Between a motor's wound core and its base, something must hold four pins and keep the winding's wires off the metal. Axis and mounting face z = 0 are the datum; mm.

- Core: insulated end face at z 7.0, with two holes of 0.9, 10.2 from the axis, at 7.5° and 202.5° from +x.
- Base: hub 19.2 across up to z 7.2, plate top at z 5. Pockets on +x and +y run from radius 10.3 to 20.2, down to z 2.1, between ribs 6 wide that lie at 45° to x and y; their corners have a radius of 3.
- Pins: 0.6 thick, pointing to -z, tops at z 5.15; three at y 15, x 0 and ±3, one at x 15, y 0. Each has a waist of 0.45, 0.4 long, centred at z 4.55.
- Wires of 0.3 are drawn taut round it between z 6.1 and 6.45.
- A winding needle works under the teeth, outside radius 11.8.
- It sees a solder dip and a winding of class H.
- 3,000 a year.

Solder heat and a class H winding rule out common plastics. PPS with 40% glass bears both, and it is moulded over the pins, so that their waists lock them in.

A collar, 19.4 mm in the bore and 21.4 mm outside, passes the hub with 0.1 mm to spare and stands on the core. The taut wires lie round it. Below them a flange of 23.2 mm, 0.8 mm thick, keeps them off the base; it ends at radius 11.6 mm, clear of the needle, and its underside clears the plate by 0.15 mm.

Each pin has its own arm, 2.2 mm wide and 1.2 mm thick. The arms hang below the flange, in the base's pockets, so they too leave the needle free.

Two pegs of 0.8 mm, 1 mm long, enter the core. They stand 195° apart, not 180°, so the ring fits one way only and the pins meet their places.

The part in build123d (millimetres):

```python
"""Lead ring. The flange's underside is z = 0."""

import math
from build123d import *

LEAD_IN = 0.3  # chamfer at the lower end of the bore, where the hub enters
PLATE_Z = 5  # top of the base's plate, from the mounting face
PHASES = 3
PAD_PITCH = 3
JOINT_Y = 15
TEETH = 24
FIRST_TOOTH = 52.5  # angle of the first tooth of phase A
STACK_Z = 7.2
INTERLOCK_PCD = 20.4
PEG_ANGLES = [FIRST_TOOTH + tooth * 360 / TEETH for tooth in (10, 21)]  # uneven, so that the ring fits one way only
CORE_COAT = 0.2  # epoxy in the slots and on both ends of the stack
COLLAR_BORE, COLLAR_D = 19.4, 21.4
FLANGE_D, FLANGE_T = 23.2, 0.8
FLANGE_Z = PLATE_Z + 0.15
COLLAR_H = STACK_Z - CORE_COAT - FLANGE_Z
PEG_D, PEG_L = 0.8, 1
ARM_W, ARM_T = 2.2, 1.2  # the arms lie in the base's pockets, and leave the needle room under the teeth
PIN_D, PIN_POINT = 0.6, 0.15
PIN_WAIST_D, PIN_WAIST_L = 0.45, 0.4  # the ring is moulded over it
TERMINAL_PIN_L, STAR_PIN_L = 4.8, 2.5
PAD_XS = [(1 - k) * PAD_PITCH for k in range(PHASES)]  # phases A, B, C
STAR_X = 15  # the star pin stands in the pocket on +x
PIN_PLACES = [*[(x, JOINT_Y, TERMINAL_PIN_L) for x in PAD_XS], (STAR_X, 0, STAR_PIN_L)]


def polar(radius, angle):
    return radius * math.cos(math.radians(angle)), radius * math.sin(math.radians(angle))


def peg_places():
    return [polar(INTERLOCK_PCD / 2, angle) for angle in PEG_ANGLES]


def pin(length):
    """From z = 0 down to its point."""
    with BuildPart() as wire:
        with BuildSketch(Plane.XZ) as section:
            Rectangle(PIN_D / 2, length, align=(Align.MIN, Align.MAX))
            chamfer(section.vertices().sort_by_distance((PIN_D / 2, -length))[0], PIN_POINT)
            with Locations((PIN_D / 2, -ARM_T / 2)):
                Rectangle(PIN_D - PIN_WAIST_D, PIN_WAIST_L, mode=Mode.SUBTRACT)
        revolve(axis=Axis.Z)
    return wire.part


inserts = [Pos(x, y) * pin(length) for x, y, length in PIN_PLACES]
with BuildPart() as ring:
    with BuildSketch(Plane.XZ) as section:
        Polygon(
            (COLLAR_BORE / 2, 0), (FLANGE_D / 2, 0), (FLANGE_D / 2, FLANGE_T), (COLLAR_D / 2, FLANGE_T),
            (COLLAR_D / 2, COLLAR_H), (COLLAR_BORE / 2, COLLAR_H), align=None)
        chamfer(section.vertices().sort_by_distance((COLLAR_BORE / 2, 0))[0], LEAD_IN)
        fillet(section.vertices().sort_by_distance((COLLAR_D / 2, FLANGE_T))[0], FLANGE_T / 4)
    revolve(axis=Axis.Z)
    # Pegs that clock it to the core
    with BuildSketch(Plane.XY.offset(COLLAR_H)):
        with Locations(peg_places()):
            Circle(PEG_D / 2)
    extrude(amount=PEG_L)
    chamfer(ring.edges().group_by(Axis.Z)[-1], PIN_POINT)
    # An arm for each pin
    with BuildSketch():
        for x in PAD_XS:
            SlotCenterPoint((x, JOINT_Y / 2), (x, JOINT_Y), ARM_W)
        SlotCenterPoint((STAR_X / 2, 0), (STAR_X, 0), ARM_W)
        Circle(COLLAR_D / 2, mode=Mode.SUBTRACT)
    extrude(amount=-ARM_T)
    add(inserts, mode=Mode.SUBTRACT)

result = ring.part
```
